A toothed belt on one side of a robot wrist drives a gearbox on the other, and we need the shaft between them. Measure from the wrist centre, positive toward the belt.

The gearbox has a socket DIN 5480 N 17 x 1 x 15 from -40 to -63.2. The shaft turns inside a sleeve that reaches from 23 to 130.5. In it sit two needle bearings without inner rings, 15 x 21 x 16, at 24 to 40 and 110 to 126, and a 15 mm lip seal at 127 to 130. Between the bearings the sleeve's bore is 17. A needle thrust bearing, 15 x 28 x 4, lies against the sleeve's end at 23. The pulley is 24 wide, from 132 to 156, with a 15 F6 bore and a 5 mm keyway; it must slide on by hand.

At the centre another shaft's end comes within 17 mm of the axis. Peaks are 30 N m and 870 N of belt pull, at up to 3,400 rpm. Yearly need: 1,500.

The needles run straight on the shaft, so it needs a hard skin: 16MnCr5, turned, hobbed, case-hardened, and ground at 15 mm where they run.

The belt pulls 26 mm outside the middle of the nearer needle bearing. That gives 870 × 26 = 22.6 N m, or 68 MPa in the 15 mm section.

Between the spline and the thrust bearing the shaft is 20 mm thick and stays 7 mm clear of the crossing shaft. As a shoulder for the thrust bearing, 20 mm is too small: less a 0.5 mm chamfer it backs the bearing's 1 mm washers only up to 19 mm diameter, and the sleeve's chamfered end backs them only from 22 mm outward, so that thrust bends them. The shaft therefore has a collar of 29 mm diameter from 15 to 19, where it meets the 4 mm thick bearing. Less its chamfer, this backs the one washer over its full 28 mm, and it still clears the crossing shaft by 2.5 mm. The other washer still overhangs the sleeve's bore, and thrust bends it. This weak spot is open: the wrist's designer is asked for a 2.75 mm thick washer there, which is 2.75³ = 21 times as stiff. The bearing would then take up 1 + 2 + 2.75 = 5.75 mm, and the collar would have to move to 13.25 to 17.25. Until that washer is settled, the shoulder stays at 19, as the shaft could otherwise drift 1.75 mm toward the belt. The spline is 23 long. Behind it a neck of 14.4 mm lets the hob run out; 30 N m twists it with 51 MPa.

Two circlip grooves shut the pulley in. The spline's end lies 0.2 mm off the socket's floor, so that the shaft can't drift toward the gearbox. A 20 mm keyseat lies midway between the grooves.

CAD program (build123d, mm):

```python
"""A5 pivot shaft."""

import math
from collections import namedtuple
from build123d import *

def along_x(x, y=0, z=0, way=1):
    return Plane((x, y, z), x_dir=(0, 1, 0), z_dir=(way, 0, 0))


def along_z(z, x=0, y=0, way=1, heading=0):
    return Plane((x, y, z), x_dir=(*polar(1, heading), 0), z_dir=(0, 0, way))


def polar(r, angle):
    return r * math.cos(math.radians(angle)), r * math.sin(math.radians(angle))


def oblong(x0, x1, y0, y1, r=0):
    return [(x, y, r) if r else (x, y) for x, y in ((x0, y0), (x1, y0), (x1, y1), (x0, y1))]


Turned = namedtuple("Turned", "outside inside grooves threads reliefs leads", defaults=((),) * 5)
CIRCLIP = {4: (3.2, 0.6, 7), 15: (14.3, 1, 21), 20: (19, 1.2, 26), 30: (28.6, 1.5, 38), 50: (47, 2, 59)}  # DIN 471, the smallest DIN 6799: groove, thickness, outside
Key = namedtuple("Key", "width sink rise")  # sink and rise: the depth in the shaft and in the hub
KEY = Key(5, 3, 2.3)
KEY_L = 20
SMALL_SPLINE = 17
SLEEVE_SPLINE = 30
HOLLOW_SPLINE = 45
SPLINE_MODULE = 1
SPLINE_ANGLE = 30
SPLINE_NECK = 12
SPLINE_TEETH = {SMALL_SPLINE: 15, SLEEVE_SPLINE: 28, HOLLOW_SPLINE: 44}
CENTRE = [(0, 0)]
LEAD_IN = 0.5
SLIP = 0.03
LIP_LEAD = (2, 5.5)  # DIN 3760 and ISO 5597: height and length of the 20 degree cone that opens a seal's lip
BACKLASH = 0.15
PRESSURE_ANGLE = 20
SHAFT_END = 23
PULLEY_L = 24
OUTER_PULLEY = 132
THRUST_W = 4
THRUST_COLLAR = (29, SHAFT_END - THRUST_W - 4, SHAFT_END - THRUST_W)  # less its chamfer, it backs the whole 28 mm washer


def clip_groove(d, face, way):
    """The groove for a circlip that bears on a face and lies to that side of it."""
    return CIRCLIP[d][0], *sorted((face, face + way * (CIRCLIP[d][1] + 0.1)))


def spline_shift(spline):
    return (spline / SPLINE_MODULE - SPLINE_TEETH[spline] - 1.1) / 2


def spline_blank(spline):
    return spline - 0.2 * SPLINE_MODULE


def spline_root(spline):
    return spline - 2.3 * SPLINE_MODULE


def hob_neck(spline, face, way):
    return spline_root(spline) - 0.3, *sorted((face, face + way * SPLINE_NECK))


Shaft = namedtuple("Shaft", "steps keys splines sockets holes", defaults=((), (), ()))
A5_PIVOT_SHAFT = Shaft(Turned([(spline_blank(SMALL_SPLINE), -63, -28), (20, -28, THRUST_COLLAR[1]), THRUST_COLLAR, (15, THRUST_COLLAR[2], 159)], (),
                              [hob_neck(SMALL_SPLINE, -40, 1), clip_groove(15, OUTER_PULLEY, -1), clip_groove(15, OUTER_PULLEY + PULLEY_L, 1)]),
                       [(KEY, 15, OUTER_PULLEY + PULLEY_L / 2)], [(SMALL_SPLINE, -63, -40)])
CUT = Mode.SUBTRACT


def outline(points, plane=Plane.XY):
    """A sketch through corners (x, y) or (x, y, radius)."""
    face = Face(Wire.make_polygon([p[:2] for p in points]))
    for x, y, r in (p for p in points if len(p) == 3):
        face = face.fillet_2d(r, [face.vertices().sort_by_distance((x, y, 0))[0]])
    return plane * face


def taut(circles, plane=Plane.XY, inset=0):
    """A sketch drawn taut round circles (x, y, radius), which follow each other anticlockwise."""
    circles = [(Vector(x, y), r - inset) for x, y, r in circles]
    pairs = list(zip(circles, circles[1:] + circles[:1]))
    leave = [math.degrees(math.atan2((b - a).Y, (b - a).X) - math.acos((p - q) / (b - a).length)) for (a, p), (b, q) in pairs]
    edges = []
    for ((a, p), (b, q)), come, go in zip(pairs, leave[-1:] + leave, leave):
        edges.append(Edge.make_three_point_arc(*(a + polar(p, come + (go - come) % 360 * f) for f in (0, 0.5, 1))))
        edges.append(Edge.make_line(a + polar(p, go), b + polar(q, go)))
    return plane * Face(Wire(edges))


def spin(points, plane=Plane.XY, mode=Mode.ADD, arc=360):
    """Revolves corners (radius, height) about the plane's axis."""
    revolve(outline(points, Plane(plane.location * Plane.XZ.location)), Axis(plane.origin, plane.z_dir), arc, mode=mode)


def disc(plane, d, start, end, mode=Mode.ADD, spots=CENTRE):
    with Locations(*[plane.location * Pos(x, y, (start + end) / 2) for x, y in spots]):
        Cylinder(d / 2, abs(end - start), mode=mode)


def sleeve(bore, outside, start, end, plane=Plane.XY, mode=Mode.ADD):
    spin(oblong(bore / 2, outside / 2, start, end), plane, mode)


def rows_of(holes):
    return [row for group in holes.values() for row in group] if isinstance(holes, dict) else holes


def drill(holes):
    """Cuts rows of holes; a tap drill goes three pitches deeper than its thread."""
    bits = []
    for row in rows_of(holes):
        core, bottom = (row.d - row.pitch) / 2, -row.depth - 3 * row.pitch
        thread = [(row.d / 2, -row.depth), (core, -row.depth)] if row.pitch else []
        side = [(0, 1), (row.d / 2, 1), *thread, (core, bottom), (0, bottom - (0 if row.flat else 0.6 * core))]
        bit = Solid.revolve(outline(side, Plane.XZ), 360, Axis.Z)
        bits += [row.plane.location * Pos(x, y) * bit for x, y in row.spots]
    add(bits, mode=CUT)


def stepped(steps, way, leads=()):
    """Corners (radius, height) along steps, with a lead-in on each edge that stands out; way is 1 outside and -1 in a bore."""
    points = []
    for k, (d, start, end) in enumerate(steps):
        before, after = (way * (d - steps[j][0]) / 2 if 0 <= j < len(steps) else d for j in (k - 1, k + 1))
        r = d / 2
        (rise, run), (fall, run_out) = (LIP_LEAD if z in leads else (LEAD_IN, LEAD_IN) for z in (start, end))
        points += [(r - way * rise, start), (r, start + run)] if before > LEAD_IN + 0.2 else [(r, start)]
        points += [(r, end - run_out), (r - way * fall, end)] if after > LEAD_IN + 0.2 else [(r, end)]
    return points


def turn(piece):
    bore = stepped(piece.inside, -1, piece.leads) if piece.inside else [(0, piece.outside[0][1]), (0, piece.outside[-1][2])]
    spin(stepped(piece.outside, 1, piece.leads) + bore[::-1])
    for d, start, end in piece.grooves:
        sleeve(d, d + 30, start, end, mode=CUT)
    for relief in piece.reliefs:
        disc(Plane.XY, *relief, CUT)


def keyseat(key, middle, plane):
    reach = (KEY_L - key.width) / 2
    return taut([(0, middle - reach, key.width / 2), (0, middle + reach, key.width / 2)], plane)


def tooth_angle(module, teeth, shift, r, backlash=BACKLASH, angle=PRESSURE_ANGLE):
    """Half the angle that an involute tooth takes up at a radius, in radians."""
    press, pitch_r = math.radians(angle), module * teeth / 2
    here = math.acos(min(pitch_r * math.cos(press) / r, 1))
    return (module * (math.pi / 2 + 2 * shift * math.tan(press)) - backlash) / (2 * pitch_r) + math.tan(press) - press - math.tan(here) + here


def spur_outline(module, teeth, shift, plane, radii=None, backlash=BACKLASH, angle=PRESSURE_ANGLE):
    root, tip = radii or (module * (teeth / 2 + shift + k) for k in (-1.25, 1))
    start = max(root, module * teeth / 2 * math.cos(math.radians(angle)))
    flank = [(r, math.degrees(tooth_angle(module, teeth, shift, r, backlash, angle))) for r in (start, start + 0.45 * (tip - start), tip)]
    edges = []
    for k in range(teeth):
        at, foot = k * 360 / teeth, flank[0][1]
        up, down = ([polar(r, at + way * a) for r, a in flank] for way in (-1, 1))
        edges += [Edge.make_three_point_arc(*up), Edge.make_three_point_arc(up[2], polar(tip, at), down[2]), Edge.make_three_point_arc(*down),
                  Edge.make_line(polar(root, at + foot), polar(root, at + 360 / teeth - foot))]
        if start > root:
            edges += [Edge.make_line(polar(root, at - foot), up[0]), Edge.make_line(down[0], polar(root, at + foot))]
    return plane * Face(Wire(edges))


def spline_outline(spline, plane, play=0):
    """From the shaft's root to the hub's, with a gap toward +X."""
    teeth, radii = SPLINE_TEETH[spline], (spline_root(spline) / 2, (spline + 0.1 * SPLINE_MODULE) / 2)
    return spur_outline(SPLINE_MODULE, teeth, spline_shift(spline), Plane(plane.location * Rot(0, 0, 180 / teeth)), radii, play, SPLINE_ANGLE)


def cut_spline(spline, start, end):
    gaps = Face(Wire.make_circle(spline / 2 + 1, along_z(start))) - spline_outline(spline, along_z(start), SLIP)
    extrude(gaps, amount=end - start, dir=(0, 0, 1), mode=CUT)


def cut_socket(spline, start, end):
    extrude(spline_outline(spline, along_z(start)), amount=end - start, dir=(0, 0, 1), mode=CUT)


shaft = A5_PIVOT_SHAFT

with BuildPart() as piece:
    turn(shaft.steps)
    for key, d, middle in shaft.keys:
        extrude(keyseat(key, middle, along_x(d / 2 - key.sink)), amount=key.sink + 0.2, dir=(1, 0, 0), mode=CUT)
    for spline in shaft.splines:
        cut_spline(*spline)
    for socket in shaft.sockets:
        cut_socket(*socket)
    if shaft.holes:
        drill(shaft.holes)

result = piece.part
```
